Bring air at 6 bar from a hose to a pipe that stands in the middle of a spinning pulley, inside a robot's forearm. 400 a year.

The pulley's axis is x = y = 0; z counts outward from the flat aluminium wall behind it, which you may drill. Pulley and shaft end at z = 8. Pulley and belt reach 9.4 mm from the axis, and the belt leaves toward -x, turned 26° to the -y side. A bearing flange, Ø44 × 2, lies on the wall round the axis and may be pierced. Its three screw heads, Ø4.8, stand 18 mm from the axis at 36°, 156° and 276° from +x toward +y, up to z = 3.4. A cover closes the space at z = 15, and its lip at 21.9 mm from the axis on the +x side. Above z = 8.5 its wall comes in further, to 19.7 mm there and 18.7 mm at the top.

The Ø3 pipe comes out along the axis and floats. Seal it with a 3 × 1 O-ring and a pressed brass ring, Ø8 × 2.6. It must stay centred. The 2 mm hose comes from -x, on a barb with an M3 thread.

Only 7 mm lie between pulley and cover, so the block is a flat bridge: underside at 8.4 mm over the pulley, top at 14.7.

One foot stands on the wall at x = -47 to -40, clear of the belt, and takes two M2 screws. The other end comes down beyond the pulley to 2.1 mm, just over the bearing flange, so it does not rock on it. A Ø2.5 dowel at each end, 61 mm apart, keeps the gland on the pipe's axis; the screws alone would let it wander. The hole beyond the pulley is round, with 0.02 mm of play, and places the gland. The foot's hole is a slot, 2.52 mm wide and 2.8 mm long in x, and only keeps the block from turning. With two round holes, wall and block would have to agree to under 0.02 mm over the 61, or the block wouldn't go on; the slot lets them differ by 0.15 mm either way.

The gland's seat opens downward over the pipe. A 1.5 mm passage at z = 12.5 leads from it to the barb's M3 thread at x = -18. From there the hose runs in a channel 8 mm wide, between side walls of 3 mm, and stays under the cover. The channel has no floor from x = -40 to -18, over the belt: barb and foot carry the hose across. Stop the barb with a flat of its 4.5 mm hexagon upward, at 14.75; a corner would reach 15.1 and press on the cover.

I mill it from 6061 bar. The long passage is drilled straight in from the channel's end.

The part in CadQuery (millimetres):

```python
"""Swivel block. Bridges the belt and brings the air to the pipe on the pulley's axis. A dowel at each end, 61 apart, keeps it there"""

import cadquery as cq
from math import radians, tan

PITCH = {2: 0.4, 2.5: 0.45, 3: 0.5, 4: 0.7, 5: 0.8}
CLEAR = {2: 2.4, 2.5: 2.9, 3: 3.4, 4: 4.5, 5: 5.5}
BEARING_SLIP = 0.02
PIPE_CLEAR = 3.5
PIPE_PORT = 2.2
SWIVEL_BRIDGE, SWIVEL_NOSE, SWIVEL_SEAT, SWIVEL_W, SWIVEL_FOOT, SWIVEL_HEAD = (8.9, 14.7), 8.4, 12, 14, (-47, -40), (8, 2.6)
SWIVEL_WAY = 12.5
SWIVEL_PASSAGE = 1.5
SWIVEL_PORT = -18
SWIVEL_CHANNEL = 8
SWIVEL_LEG = (11, 16)
SWIVEL_TOE = (20.5, 5.5)
SWIVEL_SOLE = 2.1
SWIVEL_DOWELS = (-43, 18)
SWIVEL_SLOT = 2.8
DOWEL = (2.5, 8)
SWIVEL_SCREWS = [(SWIVEL_DOWELS[0], y) for y in (-4, 4)]


def point(d):
    """Height of a 118 degree drill point."""
    return d / 2 / tan(radians(59))


def gland_seat():
    """The seat of the brass ring, the shoulder that keeps the pipe in, and the air's way on"""
    head, depth = SWIVEL_HEAD
    end = SWIVEL_WAY + 0.8
    return (
        cq.Workplane("XZ")
        .polyline([
            (0, SWIVEL_NOSE), (head / 2, SWIVEL_NOSE), (head / 2, SWIVEL_NOSE + depth),
            (PIPE_CLEAR / 2, SWIVEL_NOSE + depth), (PIPE_CLEAR / 2, SWIVEL_SEAT),
            (PIPE_PORT / 2, SWIVEL_SEAT), (PIPE_PORT / 2, end), (0, end + point(PIPE_PORT)),
        ])
        .close()
        .revolve(360, (0, 0, 0), (0, 1, 0))
    )


def air_passage(d, depth):
    """A tapped hole at the port, and the passage from there to the pipe's axis."""
    core, deep = d - PITCH[d], depth + 2 * PITCH[d]
    return (
        cq.Workplane("XZ", origin=(SWIVEL_PORT, 0, SWIVEL_WAY))
        .polyline([
            (0, 0), (0, d / 2), (depth, d / 2), (depth, core / 2), (deep, core / 2),
            (deep + point(core - SWIVEL_PASSAGE), SWIVEL_PASSAGE / 2),
            (-SWIVEL_PORT, SWIVEL_PASSAGE / 2), (-SWIVEL_PORT, 0),
        ])
        .close()
        .revolve(360, (0, 0, 0), (1, 0, 0))
    )


(under, top), (toe, instep) = SWIVEL_BRIDGE, SWIVEL_TOE

hose_channel = (
    cq.Workplane("XY")
    .box(-SWIVEL_FOOT[0], SWIVEL_CHANNEL, top, centered=(False, True, False))
    .edges("|Z")
    .fillet(1.7)
    .translate((SWIVEL_PORT + SWIVEL_FOOT[0], 0, under - 0.3))
)

side = (
    cq.Workplane("XZ")
    .polyline([
        (SWIVEL_FOOT[0], 0), (SWIVEL_FOOT[1], 0),
        (SWIVEL_FOOT[1], under), (SWIVEL_PORT + 1, under),
        (SWIVEL_PORT + 1, SWIVEL_NOSE), (SWIVEL_LEG[0], SWIVEL_NOSE),
        (SWIVEL_LEG[0], SWIVEL_SOLE), (toe, SWIVEL_SOLE),
        (toe, instep), (SWIVEL_LEG[1], instep),
        (SWIVEL_LEG[1], top), (SWIVEL_FOOT[0], top),
    ])
    .close()
    .extrude(SWIVEL_W, both=True)
)

swivel = (
    cq.Workplane("XY")
    .box(toe - SWIVEL_FOOT[0], SWIVEL_W, top, centered=(False, True, False))
    .translate((SWIVEL_FOOT[0], 0, 0))
    .edges("|Z and <X")
    .fillet(2)
    .edges("|Z and >X")
    .fillet(6)
    .intersect(side)
    .cut(gland_seat())
    .cut(hose_channel)
    .cut(air_passage(3, 4))
)

swivel = (
    swivel.copyWorkplane(cq.Workplane("XY", origin=(0, 0, top)))
    .pushPoints(SWIVEL_SCREWS)
    .cboreHole(CLEAR[2], 4.2, top - under + 0.3)
    .pushPoints([(SWIVEL_DOWELS[1], 0)])
    .hole(DOWEL[0] + BEARING_SLIP)
    # a slot in the foot, so that the dowels' pitch may vary
    .pushPoints([(SWIVEL_DOWELS[0], 0)])
    .slot2D(SWIVEL_SLOT, DOWEL[0] + BEARING_SLIP)
    .cutThruAll()
)

result = swivel
```
